A robot vacuum needs a round top cover that hides its screws and comes off by hand for service. It lies on a flat seat, inside a rim that leaves a circle 290.8 mm across at the rear. In the front half the rim is the bumper's; it leaves 298.6 mm and slides back by 4 mm. Both rims rise outward, from 1 mm or less above the seat to 3 mm. Between radii of 140 and 142 mm the support slopes down by 2.5 mm. Measured from the circle's centre, with y to the rear, a laser turret 71.3 mm across at seat level rises at (0, -41), and a key 36 mm long and 18 mm wide at (0, -110), its length fore and aft. Nothing may stand more than 6 mm above the seat, where the laser looks out. Six catch edges wait 8.25 mm below the seat, at (±40, -128) facing forward, (±40, 128) facing rearward and (±135, 0) facing outward, each 0.2 mm beyond its point. Over each edge the seat has an opening 8.8 mm wide, from 2.4 mm behind the point to 0.2 mm beyond it, and to 1.1 mm beyond it in the top 2.3 mm. The cover carries only its own weight and a wiping hand. 300,000 are needed a year.

The seat carries the cover, so a plain disc 3 mm thick is enough. It is injection moulded in ABS, which bends well enough for snaps.

The disc is 290 mm across and its edge reaches 2 mm below the seat plane, so it hides the seat. At the rear 0.4 mm stays open to the rim, or 1.7 mm at the recess for the fingernails, where the edge ends above the seat; ahead, a groove of 4.3 mm leaves the bumper its travel of 4 mm. A hole of 71.8 mm clears the turret by about 0.25 mm all round. The collar round it rises 1.4 mm above the disc and stays 1.6 mm below the laser's view. The key's window is 36.7 × 18.5 mm.

Six hooks, 8 mm wide, reach down to the catch edges. Each barb stands out 0.7 mm and must bend 0.5 mm to pass. With 6.6 mm of free length and 1.1 mm of thickness, the strain is 1.5 × 1.1 × 0.5 / 6.6² = 1.9 %. The barbs' backs slope, so a firm pull frees the lid. But a plain edge gives fingers no hold: above the rim it leans inward by 33°, and only 0.5 mm is open beneath it. So the rear edge is cut away from below over a length of 100 mm, up to 1 mm above the seat. A lip 2 mm thick is left, which overhangs by 4 mm, and the rim's slope leads the fingernails under it. The recess reaches past both rear hooks, so they can be freed one after the other. Slides in the mould form the barbs; the recess opens downward and needs none.

CAD program (CadQuery, mm):

```python
"""Lid. The seat lies at z = 76, the circle's centre at x = y = 0, and the rear toward +y."""

import math
import cadquery as cq

DRAFT = 0.6
HOOK_T, BARB, RAMP = 1.1, 0.7, (-0.15, 0.45)  # a barb's back slopes at 50 degrees, so a firm pull frees it
TOP_Z = 79
LID_R, LID_Z = 145, 76
NAIL_L, NAIL_Z = 100, 77  # length and top of the recess for the fingernails
KEY_Y, KEY_L, KEY_W = -110, 36, 18
TURRET_Y = -41
CAP_R = 36
LID_HOOKS = [(40, -128, 270), (-40, -128, 270), (40, 128, 90), (-40, 128, 90), (135, 0, 0), (-135, 0, 180)]
LID_CATCH_Z, LID_PLINTH_Z = 67.7, 73.9


def snap_hook(x, y, way, root, catch, width=8, lean=DRAFT, tip=0.75):
    """A snap arm from z = root; its barb points along way and catches at z = catch."""
    s = math.copysign(1, catch - root)
    barb = [(0, RAMP[0]), (BARB, RAMP[1]), (BARB, RAMP[1] + 0.3), (-0.1, 2.3), (-tip, 2.3)]
    section = [(0, root), *[(u, catch + s * v) for u, v in barb], (-HOOK_T - 0.1, root)]
    end = catch + 3 * s
    w0 = width / 2
    w1 = w0 - abs(end - root) * math.tan(math.radians(lean))
    outline = (
        cq.Workplane("YZ")
        .polyline([(-w0, root), (w0, root), (w1, end), (-w1, end)])
        .close()
        .extrude(3, both=True)
    )
    return (
        cq.Workplane("XZ")
        .polyline(section)
        .close()
        .extrude(width, both=True)
        .intersect(outline)
        .rotate((0, 0, 0), (0, 0, 1), way)
        .translate((x, y, 0))
    )


lid = (
    cq.Workplane("XZ")
    .polyline([
        (0, LID_Z), (LID_R - 4.6, LID_Z), (LID_R - 3, 74), (LID_R, 74),
        (LID_R - 0.03, 76), (LID_R - 2, TOP_Z), (0, TOP_Z),
    ])
    .close()
    .revolve(360, (0, 0), (0, 1))
    .faces(">Z").edges().fillet(1.5)
)

collar = (
    cq.Workplane("XZ", origin=(0, TURRET_Y, 0))
    .polyline([
        (CAP_R - 1, TOP_Z - 1), (CAP_R + 5, TOP_Z - 1), (CAP_R + 5, TOP_Z),
        (CAP_R + 1.2, TOP_Z + 1.4), (CAP_R - 1, TOP_Z + 1.4),
    ])
    .close()
    .revolve(360, (0, 0), (0, 1))
    .faces(">Z").edges(cq.selectors.RadiusNthSelector(-1)).fillet(3)
)
lid = lid.union(collar)

turret_hole = (
    cq.Workplane("XY", origin=(0, TURRET_Y, LID_Z))
    .circle(CAP_R - 0.1)
    .extrude(TOP_Z + 2 - LID_Z, taper=1)
)
key_hole = (
    cq.Workplane("XY", origin=(0, KEY_Y, LID_Z))
    .slot2D(KEY_L + 0.7, KEY_W + 0.5, 90)
    .extrude(TOP_Z - LID_Z)
)
lid = lid.cut(turret_hole).cut(key_hole)

# fingernails lift the rear edge here; the mould's halves shut along the leaning ends
nail_depth = NAIL_Z - (LID_Z - 3)
nail_recess = (
    cq.Workplane("XY", origin=(0, 135, LID_Z - 3))
    .rect(NAIL_L, 30)
    .extrude(nail_depth, taper=3)
    .cut(
        cq.Workplane("XY", origin=(0, 0, LID_Z - 3))
        .circle(LID_R - 5)
        .extrude(nail_depth, taper=-3)
    )
)
lid = lid.cut(nail_recess)

for x, y, way in LID_HOOKS:
    plinth = (
        cq.Workplane("XY", origin=(x, y, LID_PLINTH_Z))
        .transformed(rotate=(0, 0, way))
        .center(0.2, 0)
        .rect(1.4, 8.4)
        .extrude(LID_Z - LID_PLINTH_Z)
    )
    lid = lid.union(snap_hook(x, y, way, LID_Z, LID_CATCH_Z)).union(plinth)

result = lid
```
